Four upright cup tubes stand on a 5 mm disc that a gear motor turns. I need the piece that joins disc and motor shaft, 200 a year.

Measure from the disc's upper face, on the shaft's axis. The shaft is 6 mm with a flat, and ends 14.6 up. Four countersunk M3 screws come up through the disc on a 30 mm circle, at 45° to the tubes, and reach 5.2 mm above it.

The tubes are 100 mm across on a radius of 75, at 0°, 90°, 180° and 270°. They leave a free radius of 25 round the shaft, and 6 mm gaps between them. The turret must lift off whole for cleaning, with a key passed through such a gap.

Torque is 1.5 N m rated and 4 N m at peak; the turret weighs about 3.6 kg with cups.

All the surfaces that matter share one axis, so this is a lathe part in 6061, with the bore reamed to 6 mm to keep the tubes running true. Anodising protects it from cleaning.

A flange of 40 mm, 5 mm thick, sits on the disc and is tapped right through for the four M3 screws, whose tips stand 0.2 mm proud of it. It leaves 5 mm to the tubes. Above it a boss of 18 mm rises to 15 mm, enough to cover the end of the shaft.

An M4 set screw 10 mm up presses on the shaft's flat. I point it at 45°, so a hex key reaches it through the gap between two tubes and the turret comes off without being taken apart.

At 1.5 N m the grip has to pass 1.5 / 0.003 = 500 N at the shaft's surface. The 4 N m peak, about 1,330 N, is the case to test for slip.

The model, in OpenSCAD:

```openscad
// Turret hub.

$fn = 96;
eps = 0.01;

bore_r = 3;
flange_r = 20;
flange_h = 5;
flange_chamfer = 0.3;
neck_r = 9;
hub_h = 15;
neck_chamfer = 0.5;

hub_turn = 45;  // the set screw looks out between two tubes, so that the turret lifts off whole

// Half section to revolve about Z, from corners [radius, z].
module section() {
    polygon([
        [bore_r, 0],
        [flange_r - flange_chamfer, 0],
        [flange_r, flange_chamfer],
        [flange_r, flange_h - flange_chamfer],
        [flange_r - flange_chamfer, flange_h],
        [neck_r, flange_h],
        [neck_r, hub_h - neck_chamfer],
        [neck_r - neck_chamfer, hub_h],
        [bore_r, hub_h]
    ]);
}

// Through hole, with its z pointing out of the hole.
module hole(d, depth) {
    translate([0, 0, -depth - eps])
        cylinder(d = d, h = depth + 2 * eps);
}

module on_circle(radius, count, z, start = 0) {
    for (k = [0 : count - 1])
        rotate([0, 0, start + 360 * k / count])
            translate([radius, 0, z])
                children();
}

module hub_screws(z) {
    on_circle(15, 4, z, 45) children();
}

module hub_set_screw() {
    rotate([0, 0, hub_turn])
        translate([neck_r, 0, 10])
            rotate([0, 90, 0])
                children();
}

module hub() {
    difference() {
        rotate_extrude() section();
        hub_screws(flange_h) hole(3, flange_h);
        hub_set_screw() hole(4, 7);
    }
}

hub();
```
